- Holds the two plastic covers of a robotic thumb together at their heel, where no joint axle passes.
- The covers meet in the middle plane. Each has a 3.1 mm hole on the tie's axis and an M2 x 5 countersunk screw with its head flush 10.8 mm from that plane. The screws must seat on metal 0.9 mm below.
- An actuator's force sensor, a cylinder 8 mm in diameter lying in the middle plane and square to the tie, swings past. At its nearest, the rim of its end face stands 1.28 mm from the tie's axis. The actuator's flat eye, which juts from that face and is 5.2 mm wide along the tie, passes 1.29 mm from the axis. The two lugs that hold the eye, 2.7 to 5.5 mm from the middle plane, pass at 1.77 mm.
- No joint turns on it. The grip may pry the covers apart with 20 N.
- 1,000 a year, indoors.

Nothing turns on this part, so it needs no hardening. I turn it from 303 stainless, which cuts and taps easily.

The screws' seats fix its length at 19.8 mm, with a 2.4 mm countersunk mouth at each end. The ends are 3 mm in diameter to fit the covers' holes.

A straight 3 mm bar would hit the sensor, because its radius of 1.5 mm is more than the 1.28 mm available. The middle is therefore waisted to 1.8 mm, which leaves 0.38 mm. The waist is 6.2 mm long, so that it spans the 5.2 mm eye with 0.5 mm to spare at each side. Beyond it the round sensor has already curved away, and the full diameter clears it again. It passes the eye's lugs with 0.27 mm.

The waist's 2.5 mm² carries the 20 N with 8 MPa. It must stay solid, so the tapping holes are blind: 5.8 mm deep, with 4.8 mm of M2 thread. Their drilled points stop about 0.5 mm short of the waist.

The model, in build123d:

```python
"""Thumb tie. It joins the covers at their heel."""

from build123d import *

PIN = 3
M2 = 2
AXLE_MOUTH = 2.4
TIE_WAIST, TIE_WAIST_LENGTH, TIE_THREAD, TIE_HOLE = 1.8, 6.2, 4.8, 5.8  # the bend actuator's tail passes here
SCREW_SEAT = 0.9  # under its top, a sunk screw's cone meets the mouth of its axle: it is tightened on steel, and only traps the shell
EAR_Z = 7.6
KNUCKLE_SCREW_Z = 8.3
THUMB_SCREW_Z = 10.8
AXLE_LENGTH, KNUCKLE_AXLE_LENGTH, THUMB_AXLE_LENGTH = (2 * (head - SCREW_SEAT) for head in (EAR_Z, KNUCKLE_SCREW_Z, THUMB_SCREW_Z))


def axle_end(length, thread):
    """Radius and Z of a pin's tapped end, from outside in."""
    end, r, mouth = length / 2, PIN / 2, AXLE_MOUTH / 2
    return [(r, end - 0.4), (r - 0.15, end), (mouth, end), (M2 / 2, end - mouth + M2 / 2), (M2 / 2, end - thread), (0.8, end - thread)]


floor, waist = THUMB_AXLE_LENGTH / 2 - TIE_HOLE, TIE_WAIST_LENGTH / 2
with BuildPart() as tie:
    with BuildSketch(Plane.XZ):
        half = [(TIE_WAIST / 2, waist), (PIN / 2, waist), *axle_end(THUMB_AXLE_LENGTH, TIE_THREAD), (0.8, floor), (0, floor - 0.48)]
        Polygon(*half, *((x, -z) for x, z in half[::-1]), align=None)
    revolve(axis=Axis.Z)

result = tie.part
```
